A resin nozzle under an underwater vehicle is raised and lowered by a carriage, one a vehicle and 30 a year, that runs in sea water without grease on two 9.9 mm steel rods, 96 mm tall, and travels 60 mm between hard stops at both ends. From the axis of the nozzle's tube, which is 20 mm outside and carries the nozzle's mouth 129 mm below the carriage, the rods stand at (−45, 14) and (45, 14) and the lead nut at (−40, 41), with a 10.2 mm barrel and two M3 screws 16 mm apart; a valve head sits on top with M3 screws at (±11, 13). The nozzle is pressed on the pipe with 30 N and may be bumped with 100 N, and another carriage begins at y = 56, in the middle at y = 42.

The stops fix the height: 96 − 60 = 36 mm. Acetal runs wet on steel without grease, so the rods run in the body itself and no bushes are needed. It is milled from plate.

Only the rod beside the nut guides, in a 10 mm bore. The other has 10.3 mm, as it only stops rotation; two tight bores could bind. With 0.1 mm of play over 36 mm, the nozzle's end can sway about 0.4 mm.

In plan the piece is a bar from rod to rod with a web out to the nut and a 32 mm boss round the tube. It reaches 12 mm beyond the centres of rods and nut, which ends the piece at y = 53, 3 mm from its neighbour. Inner corners are rounded by 6 mm. The nut's hole is 11 mm, so it finds its own place on the screw. An M4 set screw through the boss holds the tube.

The part in CadQuery (millimetres):

```python
"""Nozzle carriage. The axis of the nozzle's tube, from which the brief measures, stands here at x = 0, y = 400; the underside is z = 0."""

import math
import cadquery as cq

NUT_PCD = 16
MIXER_Y = 400
NOZZLE_ROD_Y = 414
ROD_X = 45
SCREW_AT = (-40, 441)
ROD_D = 10
CARRIAGE_T = 36
CARRIAGE_RIM = 12
ROD_BORES = (ROD_D, ROD_D + 0.3)  # the rod beside the screw guides; the other only keeps the carriage from turning
NUT_BORE = 11
JACKET_D = 20
VALVE_SCREW = (11, 13)
PITCH = {3: 0.5}

SIDES = (1, -1)
RODS = [(-ROD_X, NOZZLE_ROD_Y), (ROD_X, NOZZLE_ROD_Y)]  # the guiding rod first
NUT_SCREWS = [(SCREW_AT[0] + side * NUT_PCD / 2, SCREW_AT[1]) for side in SIDES]
VALVE_SCREWS = [(side * VALVE_SCREW[0], MIXER_Y + VALVE_SCREW[1]) for side in SIDES]
MIXER_BOSS = JACKET_D / 2 + 6


def on_rim(center, way):
    """The point of the rim around center that lies in the direction way."""
    p = cq.Vector(*center) + way.normalized() * CARRIAGE_RIM
    return (p.x, p.y)


# A bar from rod to rod, with a web out to the lead nut and a boss around the mixer
bottom, top = NOZZLE_ROD_Y - CARRIAGE_RIM, NOZZLE_ROD_Y + CARRIAGE_RIM
down = cq.Vector(0, -1)
web_right = cq.Vector(SCREW_AT[1] - NOZZLE_ROD_Y, -SCREW_AT[0]).normalized()
web_left = cq.Vector(NOZZLE_ROD_Y - SCREW_AT[1], SCREW_AT[0] + ROD_X).normalized()
web_x = CARRIAGE_RIM * (1 - web_right.y) / web_right.x  # where the web meets the top of the bar
boss_x = math.sqrt(MIXER_BOSS**2 - (bottom - MIXER_Y) ** 2)

carriage = (
    cq.Workplane("XY")
    .moveTo(-ROD_X, bottom)
    .lineTo(-boss_x, bottom)
    .threePointArc((0, MIXER_Y - MIXER_BOSS), (boss_x, bottom))
    .lineTo(ROD_X, bottom)
    .threePointArc((ROD_X + CARRIAGE_RIM, NOZZLE_ROD_Y), (ROD_X, top))
    .lineTo(web_x, top)
    .lineTo(*on_rim(SCREW_AT, web_right))
    .threePointArc(on_rim(SCREW_AT, web_right + web_left), on_rim(SCREW_AT, web_left))
    .lineTo(*on_rim(RODS[0], web_left))
    .threePointArc(on_rim(RODS[0], web_left + down), (-ROD_X, bottom))
    .close()
    .extrude(CARRIAGE_T)
)

# Inner corners beside the boss and at the foot of the web
carriage = carriage.edges("|Z").filter(lambda e: abs(e.Center().x) < 20).fillet(6)

for d, spot in [*zip(ROD_BORES, RODS), (NUT_BORE, SCREW_AT), (JACKET_D + 0.1, (0, MIXER_Y))]:
    carriage = carriage.cut(
        cq.Workplane("XY").moveTo(*spot).circle(d / 2).extrude(CARRIAGE_T)
    )

# M3 taps: 10 of thread in a drill hole 13 deep
r = (3 - PITCH[3]) / 2
tap = (
    cq.Workplane("XZ")
    .polyline([(0, 0), (3 / 2, 0), (3 / 2, -10), (r, -10), (r, -13), (0, -13 - 0.6 * r)])
    .close()
    .revolve(360, (0, 0, 0), (0, 1, 0))
)
for x, y in VALVE_SCREWS + NUT_SCREWS:
    carriage = carriage.cut(tap.translate((x, y, CARRIAGE_T)))

# M4 lock screw of the jacket, through the boss into the bore
jacket_lock = (
    cq.Workplane("XZ", origin=(0, MIXER_Y - MIXER_BOSS, CARRIAGE_T / 2))
    .circle(4 / 2)
    .extrude(-7)
)

result = carriage.cut(jacket_lock)
```
